- Carries a model car's left front wheel and steers it 30 degrees each way. 2,000 a year.
- Datum: where the upright steering axis crosses the wheel axle.
- Plates above and below: inner faces 9.5 mm up and 12.5 mm down, each with a 3.7 mm hole on the steering axis for a 3.5 mm shoulder screw with an M2.5 thread-forming end 5 mm long.
- Bearings on the axle: 5 × 13 × 4 mm, inboard face 7.5 mm inboard; 4 × 9 × 4 mm, outboard face 6.5 mm outboard.
- Two rod balls on one M2.5 screw, 26 mm ahead and 6 mm inboard: centres 4.7 mm up and 8.2 mm down, feet 4.2 mm from the centres.
- Fixed posts, 5 mm across flats: 15 mm inboard, 6.5 mm ahead and behind.
- Wheel: beyond 22 mm from the axle, stay inboard of 1.8 mm outboard.
- Load: 126 N along the upper rod at full lock.

Bearing seats, pivot post and steering arm in one piece suit a moulding. PA6-GF30 is stiff and takes thread-forming screws.

The barrel is 14 mm long. Its seats are moulded 0.08 mm under the bearings' size for a press fit, with walls of about 1.9 mm. A shoulder behind each seat locates the bearing.

The 6.4 mm post leaves 0.2 mm to each plate. Its 2.05 mm pilot holes take the pivot screws, whose threads stop short of the axle's passage.

The balls' feet leave 4.5 mm for the arm. Near the barrel it is about 8.3 mm wide. 126 N × 18 mm on a section of 52 mm³ gives at most 44 MPa, and a sloping rib along the inner flank adds stiffness. The balls sit above and below the arm and so also twist it; that needs a test.

The arm leans inward, away from the tyre. At full lock its inner flank still passes the front post by about 1 mm.

The part in CadQuery (millimetres):

```python
"""Left knuckle."""

import math

import cadquery as cq

TYRE_D = 65  # nominal, at the foot of the tread
TREAD_H = 1
AXLE_Z = TYRE_D / 2 + TREAD_H
SHEET = 2
M25_CLEAR = 2.7
CHASSIS_Z = 19
FLOOR_Z = CHASSIS_Z + SHEET
CHAMFER = 0.4
INNER_BEARING, OUTER_BEARING = (5, 13, 4), (4, 9, 4)  # 695 and 684: bore, outside, width
KNUCKLE_IN, KNUCKLE_OUT = -7.5, 6.5
KNUCKLE_R_IN, KNUCKLE_R_OUT, KNUCKLE_BORE = 8.3, 6.4, 7.4
KNUCKLE_POST_D, KNUCKLE_PLAY, KNUCKLE_PILOT, KNUCKLE_PILOT_L = 6.4, 0.2, 2.05, 6
SEAT_GRIP = 0.08  # each bearing is also shut in, between its shoulder and the axle's collar or the hub
ARM_IN, ARM_AHEAD, ARM_EYE_D, ARM_LOW, ARM_HIGH = 6, 26, 8.4, -4, 0.5
ARM_ROOT, ARM_DRAFT = (-2.9, 6), 1  # its inner flank clears the steering post at full lock
ARM_RIB_W, ARM_RIB_L, ARM_RIB_H = 2.4, 19, 4  # along the top of its inner flank
STEER_POST_L = 22
STEER_Z = FLOOR_Z + STEER_POST_L


def rounds(d, zs, at=((0, 0),)):
    return cq.Workplane("XY", origin=(0, 0, min(zs))).pushPoints(at).circle(d / 2).extrude(abs(zs[1] - zs[0]))


def turned(points):
    """Revolves (radius, z) points about z."""
    return cq.Workplane("XZ").polyline(points).close().revolve(360, (0, 0), (0, 1))


def turned_x(points):
    """Revolves (x, radius) points about x."""
    return cq.Workplane("XY").polyline(points).close().revolve(360, (0, 0), (1, 0))


def knuckle_bore():
    """Both bearing seats with their shoulders and lead-ins, and the passage between them."""
    inner, outer = (INNER_BEARING[1] - SEAT_GRIP) / 2, (OUTER_BEARING[1] - SEAT_GRIP) / 2
    a, b = KNUCKLE_IN + INNER_BEARING[2], KNUCKLE_OUT - OUTER_BEARING[2]
    return turned_x([(KNUCKLE_IN, 0), (KNUCKLE_IN, inner + CHAMFER), (KNUCKLE_IN + CHAMFER, inner), (a, inner), (a, inner - 1), (a + 1.6, KNUCKLE_BORE / 2 + 0.1),
                     (b, KNUCKLE_BORE / 2), (b, outer), (KNUCKLE_OUT - CHAMFER, outer), (KNUCKLE_OUT, outer + CHAMFER), (KNUCKLE_OUT, 0)])


def knuckle_ends():
    return FLOOR_Z + KNUCKLE_PLAY - AXLE_Z, STEER_Z - KNUCKLE_PLAY - AXLE_Z


def steering_arm():
    """Straight above z = 0, drafted below it."""
    inner, outer = ARM_ROOT
    r = ARM_EYE_D / 2
    # where the inner flank runs into the eye, as a fraction of the flank from its tip
    a, b, c = ARM_IN**2 + ARM_AHEAD**2, 2 * inner * ARM_IN, inner**2 - r**2
    t = (-b + math.sqrt(b**2 - 4 * a * c)) / (2 * a)
    plan = (
        cq.Workplane("XY")
        .moveTo(inner, 0)
        .lineTo(inner - ARM_IN + t * ARM_IN, -ARM_AHEAD + t * ARM_AHEAD)
        .threePointArc((-ARM_IN, -ARM_AHEAD - r), (r - ARM_IN, -ARM_AHEAD))
        .lineTo(outer, 0)
        .close()
    )
    top = plan.val()
    bottom = top.offset2D(ARM_LOW * math.tan(math.radians(ARM_DRAFT)), "intersection")[0]
    drafted = cq.Solid.makeLoft([top, bottom.moved(cq.Location((0, 0, ARM_LOW)))], True)
    return plan.extrude(ARM_HIGH).union(cq.Workplane(obj=drafted))


def arm_rib():
    root, tip = ARM_ROOT[0] + 0.3, ARM_ROOT[0] + 0.3 - ARM_IN * ARM_RIB_L / ARM_AHEAD
    side = (
        cq.Workplane("YZ")
        .polyline([(0, ARM_HIGH), (0, ARM_HIGH + ARM_RIB_H), (-ARM_RIB_L, ARM_HIGH)])
        .close()
        .extrude(ARM_AHEAD, both=True)
    )
    return (
        cq.Workplane("XY", origin=(0, 0, ARM_HIGH))
        .polyline([(root, 0), (tip, -ARM_RIB_L), (tip + ARM_RIB_W, -ARM_RIB_L), (root + ARM_RIB_W, 0)])
        .close()
        .extrude(ARM_RIB_H, taper=ARM_DRAFT)
        .intersect(side)
    )


low, high = knuckle_ends()
post = KNUCKLE_POST_D / 2
knuckle = (
    turned_x([(KNUCKLE_IN, 0), (KNUCKLE_IN, KNUCKLE_R_IN), (-3.4, KNUCKLE_R_IN), (0.5, KNUCKLE_R_OUT), (KNUCKLE_OUT, KNUCKLE_R_OUT), (KNUCKLE_OUT, 0)])
    .union(turned([(0, low), (post - 0.3, low), (post, 0), (post - 0.3, high), (0, high)]))
    .union(steering_arm())
    .union(arm_rib())
    .cut(rounds(M25_CLEAR, (ARM_LOW, ARM_HIGH), [(-ARM_IN, -ARM_AHEAD)]))
    .cut(knuckle_bore())
    .cut(rounds(KNUCKLE_PILOT, (0, high)))  # the kingpins form their own threads
    .cut(rounds(KNUCKLE_PILOT, (low, low + KNUCKLE_PILOT_L)))
)

result = knuckle
```
